Lower punches slide on their heads round radius 260. This track takes them clockwise from 108° to the pressure roller at 180°. 80 a year.

Heights are from the body's top:
- **Track before it:** 23.15 high, ends at 107.85°.
- **Weight cam:** radius 257.3 to 276, up to 155°, where its inner corner is rounded to 8. It rises and sinks, and no punch may drop beside it.
- **Body:** M8 threads at radius 216 and 314 (158°) and 232 (117°); 6 mm dowels at radius 232 (120.5°) and 240 (163°). The roller's slot is 250 × 40.
- **Roller:** 260 across, 32 wide, axis at -97.35 and 4 past 180°, adjustable by ±2.8.
- **Pull-down cam:** stands on the track at radius 270 to 298. M6 screws at radius 289 (159°, 162.5°), 6 mm dowels at 156.5° and 164.8°.

Heads are 25.4 across with a 12.7 flat, oiled, at 1.1 m/s. The load is light. Spares must fit without adjustment.

The heads rub here all day but press lightly, so the rail needs a hard face more than strength. It is milled from 42CrMo4 and nitrided, which distorts it little.

- **Ledge:** 13 mm wide, inside the weight cam and 0.3 mm from it. It carries the inner 3.35 mm of each head's flat at a constant 23.15 mm, so no punch can sink.
- **Entry:** it starts 0.5 mm low and is level by 110°, so no head catches on the joint.
- **Bridge:** beyond the weight cam the rail widens to 66 mm and stands on the body on both sides of the roller's slot.
- **Nose:** hollowed below to a radius of 131 mm, it reaches over the roller and thins to about 4 mm.
- **Dowels:** a round hole near the roller and a slot at the far end. A spare fits despite small errors in spacing.
- **Feet:** 12 mm high, so the M8 screws stay below the track.

The part in build123d (millimetres):

```python
"""Lead-in rail. Its ledge carries the track on, level, beside the whole weight cam, so that no punch can sink below it.
Then it bridges the roller's slot, and leads the lower punches onto the roller.
The origin is on the floor under the turret's axis, 935 below the body's top. Track angles run clockwise from -Y."""

import math
from build123d import *

ADD = Mode.ADD
CUT = Mode.SUBTRACT
UP = (0, 0, 1)
DOWN = (0, 0, -1)
HERE = [Location()]


def sin(angle):
    return math.sin(math.radians(angle))


def cos(angle):
    return math.cos(math.radians(angle))


def polar(r, angle):
    """The point at that radius and track angle."""
    return -r * sin(angle), -r * cos(angle)


def facing(point, way, across=None):
    """A place whose z points that way."""
    return Plane(origin=point, x_dir=across, z_dir=way).location


PITCH_R = 260
PUNCH_L = 133.35
ENTRY = 6
THICKNESS = 4
FILL = 12
FILL_RANGE = 6
OVERFILL = 19.5
EJECT = 0.2
TABLE_Z = 1111
TRACK_Z, EJECT_Z, WEIGHT_Z = (TABLE_Z - PUNCH_L + up for up in (-OVERFILL, EJECT, -FILL))
WEIGHT_END = TRACK_Z - FILL_RANGE - 1  # at every fill both ends of the weight cam lie below the fixed track
WEIGHT_PATH = [(108, WEIGHT_END), (126, WEIGHT_Z), (141, WEIGHT_Z), (155, WEIGHT_END)]
LEDGE_R = PITCH_R - 3
LEDGE_FOOT = (112, 122)
LEDGE_PATH = [(107, TRACK_Z - 0.6), (113, TRACK_Z + 0.6)]
TRACK_IN = PITCH_R - 16
TRACK_FOOT = 222
CAM_FOOT = 12
CORNER_R = 7
ROOM_D = 262
ROOM_W = 38
ROOM_Z = 3
RAIL_SCREWS = [polar(r, 158) for r in (216, 314)] + [polar(232, sum(LEDGE_FOOT) / 2)]
PULL_SCREWS = [polar(289, a) for a in (159, 162.5)]
PULL_TAP = 15
CAM_DOWEL = 6
RAIL_DOWELS = [polar(232, 120.5), polar(240, 163)]
PULL_DOWELS = [polar(289, a) for a in (156.5, 164.8)]
RAIL_R = (232, 298)
RAIL_FOOT = (204, 324)
RAIL_END = 168
RAIL_FOOT_END = 161
ROLLER_REACH = 66
ROLLER_D = 260
THROW = 4
LOWER_AXIS_Z = TABLE_Z - ENTRY - THICKNESS - PUNCH_L - ROLLER_D / 2
BODY_TOP = 935
BLEND = 4


def outline(plane, points):
    """A closed sketch through points (u, v), or (u, v, radius) where the corner is rounded."""
    with BuildSketch(plane) as sketch:
        with BuildLine():
            Polyline(*[p[:2] for p in points], close=True)
        make_face()
        for u, v, r in (p for p in points if len(p) == 3):
            fillet(sketch.vertices().sort_by_distance((u, v, 0))[0], r)
    return sketch.sketch


def rounded(u0, u1, v0, v1, r):
    return [(u0, v0, r), (u1, v0, r), (u1, v1, r), (u0, v1, r)]


def prism(points, start, end, mode=ADD, plane=Plane.XY):
    extrude(outline(plane.offset(start), points), end - start, dir=plane.z_dir, mode=mode)


def block(x0, x1, y0, y1, z0, z1, mode=ADD):
    with Locations(((x0 + x1) / 2, (y0 + y1) / 2, (z0 + z1) / 2)):
        Box(abs(x1 - x0), abs(y1 - y0), abs(z1 - z0), mode=mode)


def boss(d, z0, z1, at=HERE, mode=ADD):
    """A cylinder from z0 to z1 at each point or place."""
    with Locations(*at), Locations((0, 0, (z0 + z1) / 2)):
        Cylinder(d / 2, abs(z1 - z0), mode=mode)


def bore(d, z0, z1, at=HERE):
    boss(d, z0, z1, at, CUT)


def blend(casting, radius=BLEND, where=lambda edge: True):
    """Fillets the sharp inside corners."""
    sides = {}
    for face in casting.faces():
        for edge in face.edges():
            sides.setdefault(edge, []).append(face)

    def hollow(edge):
        point = edge @ 0.4
        a, b = (face.normal_at(point) for face in sides[edge])
        return a.dot(b) < 0.97 and casting.part.is_inside(point + (a - b) * 0.2)

    fillet([edge for edge in sides if len(sides[edge]) == 2 and where(edge) and hollow(edge)], radius)


def upright(edge):
    return edge.geom_type == GeomType.LINE and abs((edge % 0).Z) > 0.999


def radial(angle):
    """The upright plane (r, z) at a track angle."""
    return Plane((0, 0, 0), (*polar(1, angle), 0), (*polar(1, angle + 90), 0))


def arc(r0, r1, a0, a1, z0, z1, mode=ADD):
    revolve(outline(radial(a0), [(r0, z0), (r1, z0), (r1, z1), (r0, z1)]), Axis((0, 0, 0), DOWN), a1 - a0, mode=mode)


def height(path, angle):
    """A cam's height at a track angle."""
    for (a0, z0), (a1, z1) in zip(path, path[1:]):
        if a0 <= angle <= a1:
            return z0 + (z1 - z0) * (1 - cos(180 * (angle - a0) / (a1 - a0))) / 2
    return path[0 if angle < path[0][0] else -1][1]


def cam_cut(path, section, a0, a1):
    """Takes away a section (r, z above the path) that is led along a cam's path."""
    wires = [outline(radial(a), [(r, z + height(path, a)) for r, z in section]).wire() for a in range(a0, a1 + 1)]
    add(Solid.make_loft(wires), mode=CUT)


def roller_room(width=ROOM_W):
    bore(ROOM_D, PITCH_R - width / 2, PITCH_R + width / 2, [facing((s * -THROW, 0, LOWER_AXIS_Z + ROOM_Z), (0, -s, 0)) for s in (1, -1)])


def dowel_seats(dowels):
    """A slot for the first dowel, in line with the reamed hole for the second, so that a spare cam fits."""
    r = CAM_DOWEL / 2
    prism(rounded(-r - 1, r + 1, -r, r, r - 0.2), BODY_TOP, TRACK_Z, CUT, Plane(dowels[0], Vector(dowels[1]) - Vector(dowels[0]), UP))
    bore(CAM_DOWEL, BODY_TOP, TRACK_Z, dowels[1:])


first, start = WEIGHT_PATH[0][0], WEIGHT_PATH[-1][0] + 0.15
with BuildPart() as p:
    arc(TRACK_IN, LEDGE_R, first, start, BODY_TOP, TRACK_Z)
    arc(TRACK_FOOT, TRACK_IN, *LEDGE_FOOT, BODY_TOP, BODY_TOP + CAM_FOOT)
    arc(*RAIL_R, start, RAIL_END, BODY_TOP, TRACK_Z)
    for r0, r1 in zip(RAIL_FOOT, RAIL_R):
        arc(r0, r1, start, RAIL_FOOT_END, BODY_TOP, BODY_TOP + CAM_FOOT)
    blend(p, CORNER_R, upright)
    cam_cut(LEDGE_PATH, [(TRACK_IN - 2, 0), (LEDGE_R + 2, 0), (LEDGE_R + 2, 5), (TRACK_IN - 2, 5)], first - 1, first + 4)
    block(THROW - ROLLER_REACH, 0, 0, 320, BODY_TOP, TRACK_Z, CUT)
    roller_room()
    bore(9, BODY_TOP, TRACK_Z, RAIL_SCREWS)
    dowel_seats(RAIL_DOWELS)
    bore(CAM_DOWEL, BODY_TOP, TRACK_Z, PULL_DOWELS)
    bore(6, TRACK_Z - PULL_TAP, TRACK_Z, PULL_SCREWS)

result = p.part
```
